An 18.6 kg bench instrument stands on four round feet, 20 mm in diameter, above two support bars. Each foot needs a seat that locates it sideways and lets us align the instrument before it is fixed.

Datum is the bar's top. The foot's underside must be 10 mm above it, and the instrument's plinth is 22 mm above it. The bar is 30 mm wide and 25 mm thick, with an 8 mm hole under each foot. An M5 screw, 35 mm long, comes up through that hole with a 2 mm washer. The seat must be able to move 1.5 mm each way and then be clamped from below, with the instrument in place.

If the instrument rocks on two feet, one seat carries 91 N. Eight seats per table, 120 a year, indoors.

The seat is a shallow cup, round because the foot is round and because it can then be turned from aluminium bar.

Its floor is 10 mm thick, which sets the foot's height directly. An M5 thread goes right through the floor. The screw enters by 35 - 2 - 25 = 8 mm, so it clamps well and still ends 2 mm below the foot.

The bore is 20.2 mm, a loose fit that leaves the foot 0.1 mm of play all round, and 5 mm deep, with a 1 mm chamfer to guide a heavy instrument in. The rim ends at 15 mm, 7 mm below the plinth. An outside diameter of 28 mm leaves a 3.9 mm wall and a broad clamping face round the 8 mm hole, even when the seat is shifted by 1.5 mm. At 91 N the stress is negligible.

The model, in build123d:

```python
"""Instrument seat. A cup for an instrument's foot. It is screwed down from below once the instrument is aligned."""

from build123d import *

Z = Vector(0, 0, 1)
PITCH = {3: 0.5, 4: 0.7, 5: 0.8, 10: 1.5}
DRILL_POINT = 0.3  # height of a 118 degree point, in diameters
CASE_FOOT_D = 20
SEAT_FLOOR = 10
HOLES = []  # each hole that has been drawn, with its sizes


def peg(at, way, d, length, mode=Mode.ADD):
    with Locations(Plane(at, z_dir=way)):
        Cylinder(d / 2, length, align=(Align.CENTER, Align.CENTER, Align.MIN), mode=mode)


def turned(outline, points=((0, 0, 0),), way=Z, mode=Mode.ADD):
    """An outline of (radius, distance) revolved about an axis through each point."""
    solid = Solid.revolve(Face(Wire.make_polygon([(r, 0, z) for r, z in outline])), 360, Axis.Z)
    with Locations(*[Plane(p, z_dir=way) for p in points]):
        add(solid, mode=mode)


def hole(points, way, wall, **sizes):
    turned([(0, 0), *wall], points, way, Mode.SUBTRACT)
    HOLES.extend({"at": Vector(p), "way": way, **sizes} for p in points)


def bottom(d, depth, through):
    return [(d / 2, depth), (0, depth + (0 if through else DRILL_POINT * d))]


def tapped(points, way, m, depth, through=False, fine=None):
    pitch = fine or PITCH[m]
    core, deep = round(m - pitch, 2), depth + (0 if through else 3 * pitch)
    end = bottom(m, depth, True) if through else [(m / 2, depth), (core / 2, depth), *bottom(core, deep, False)]
    hole(points, way, [(m / 2, 0), *end], d=core, depth=deep, through=through, tap=m, tap_depth=depth, pitch=pitch)


SEAT_OUT, SEAT_H, SEAT_BORE = 28, SEAT_FLOOR + 5, CASE_FOOT_D + 0.2

with BuildPart() as p:
    peg((0, 0, 0), Z, SEAT_OUT, SEAT_H)
    chamfer(p.edges().filter_by(GeomType.CIRCLE), 0.5)
    turned([(0, SEAT_FLOOR), (SEAT_BORE / 2, SEAT_FLOOR), (SEAT_BORE / 2, SEAT_H - 1), (SEAT_BORE / 2 + 1, SEAT_H), (0, SEAT_H)], mode=Mode.SUBTRACT)
    tapped([(0, 0, 0)], Z, 5, SEAT_FLOOR, True)

result = p.part
```
